400 a year are wanted of the joint between a drone's leg and its skid.

The skid is a carbon tube 16 mm across that passes through the joint. Take its axis as datum; the ground lies 15 mm below it. The leg, a 15 mm carbon tube, stands square to the skid and ends 15 mm from that axis. It leans sideways by 19.5°, so the joint sits turned on the skid by that angle.

A hard landing sends 140 N down the leg, and rough ground drags on the skid with up to 80 N along its length. No holes in either tube, please: crews replace skids in the field with hand tools.

The leg's push should not depend on friction, so its socket has a floor 15 mm from the skid's axis and the tube stands on it. Only the drag along the skid has to be held by clamping.

Since the two axes lie in one plane, a single 1.2 mm slit in that plane opens both bores. Two M3 screws through ears at the top close it on the leg. A third, between leg and skid, closes it on the skid. At 500 N that screw holds 2 x 0.2 x 500 = 200 N along the tube, against 80. Loosening the screws and drawing off one foot frees a skid.

The sleeve is 36 mm long with 2.2 mm walls. Its 20.4 mm outside leaves almost 5 mm to the ground. Gussets beside the leg stiffen the corner against fore-and-aft rocking.

PA12 printed from powder suits 400 a year: the shape needs no tool, and the nylon flexes enough to clamp.

CAD program (build123d, mm):

```python
"""Skid tee."""

from build123d import *

CLEAR = {2.2: 2.5, 2.5: 2.9, 2.9: 3.3, 3: 3.4, 4: 4.5}  # clearance holes
STRUT_D = 15
SKID_D = 16
SEAT_PLAY = 0.1
STRUT_FROM = 15
TEE_WALL, TEE_L, TEE_SLIT, TEE_EAR_D, TEE_EAR_T, TEE_WAIST = 2.2, 36, 1.2, 9, 9, 15
SKID_TEE_H, SKID_TEE_EAR, SKID_TEE_BOLT = 33, 12.5, 11.5
UP, DOWN = (Align.CENTER, Align.CENTER, Align.MIN), (Align.CENTER, Align.CENTER, Align.MAX)
BOTH = (1, -1)
X, Y, Z = Vector(1, 0, 0), Vector(0, 1, 0), Vector(0, 0, 1)


def facing(point, way=Z):
    """The place of a screw or hole at point, with its head toward way."""
    return Plane(origin=point, z_dir=way).location


SKID_TEE_EARS = [facing((TEE_EAR_T / 2, s * SKID_TEE_EAR, SKID_TEE_H - TEE_EAR_D / 2), X) for s in BOTH]
SKID_TEE_WAIST = facing((TEE_WAIST / 2, 0, SKID_TEE_BOLT), X)


def rods(places, d, length, mode=Mode.ADD):
    with Locations(*places):
        Cylinder(d / 2, length, align=DOWN, mode=mode)


def holes(places, d, depth):
    rods(places, d, depth, Mode.SUBTRACT)


def recesses(places, d, height):
    """Room for a screw's head, above its place."""
    with Locations(*places):
        Cylinder(d / 2, height, align=UP, mode=Mode.SUBTRACT)


def block(x, y, z, mode=Mode.ADD):
    """A box between two values on each axis."""
    with Locations((sum(x) / 2, sum(y) / 2, sum(z) / 2)):
        Box(abs(x[1] - x[0]), abs(y[1] - y[0]), abs(z[1] - z[0]), mode=mode)


def across(width):
    return -width / 2, width / 2


def tube_seat(mouth, d, depth):
    """A tee's bore for a tube, with its lead-in."""
    holes([mouth], d + SEAT_PLAY, depth)
    with Locations(mouth):
        Cone(d / 2, d / 2 + 0.7, 0.7, align=DOWN, mode=Mode.SUBTRACT)


def clamp_holes(ears, waist):
    holes(ears, CLEAR[3], TEE_EAR_T)
    holes([waist], CLEAR[3], TEE_WAIST)
    recesses([waist, waist * facing((0, 0, -TEE_WAIST), -Z)], 8.6, 5)
    recesses([*ears, *[ear * facing((0, 0, -TEE_EAR_T), -Z) for ear in ears]], 7, 6)


with BuildPart() as tee:
    rods([facing((0, TEE_L / 2, 0), Y)], SKID_D + 2 * TEE_WALL, TEE_L)
    rods([Pos(0, 0, SKID_TEE_H)], STRUT_D + 2 * TEE_WALL, SKID_TEE_H)
    with BuildSketch(Plane.YZ):
        with Locations((0, SKID_TEE_H - TEE_EAR_D / 2)):
            SlotCenterToCenter(2 * SKID_TEE_EAR, TEE_EAR_D - 0.4)
    extrude(amount=TEE_EAR_T / 2, both=True)
    with BuildSketch(Plane.YZ):  # gussets
        Trapezoid(TEE_L + 10, SKID_TEE_H - TEE_EAR_D - 2, 58, align=(Align.CENTER, Align.MIN))
        Rectangle(TEE_L - 2, 2 * SKID_TEE_H, mode=Mode.INTERSECT)
    extrude(amount=TEE_WALL + TEE_SLIT / 2, both=True)
    for s in BOTH:
        tube_seat(facing((0, s * TEE_L / 2, 0), Y * s), SKID_D, TEE_L)
    tube_seat(Pos(0, 0, SKID_TEE_H), STRUT_D, SKID_TEE_H - STRUT_FROM)
    block(across(TEE_SLIT), across(TEE_L), (0, SKID_TEE_H), Mode.SUBTRACT)
    clamp_holes(SKID_TEE_EARS, SKID_TEE_WAIST)

result = tee.part
```
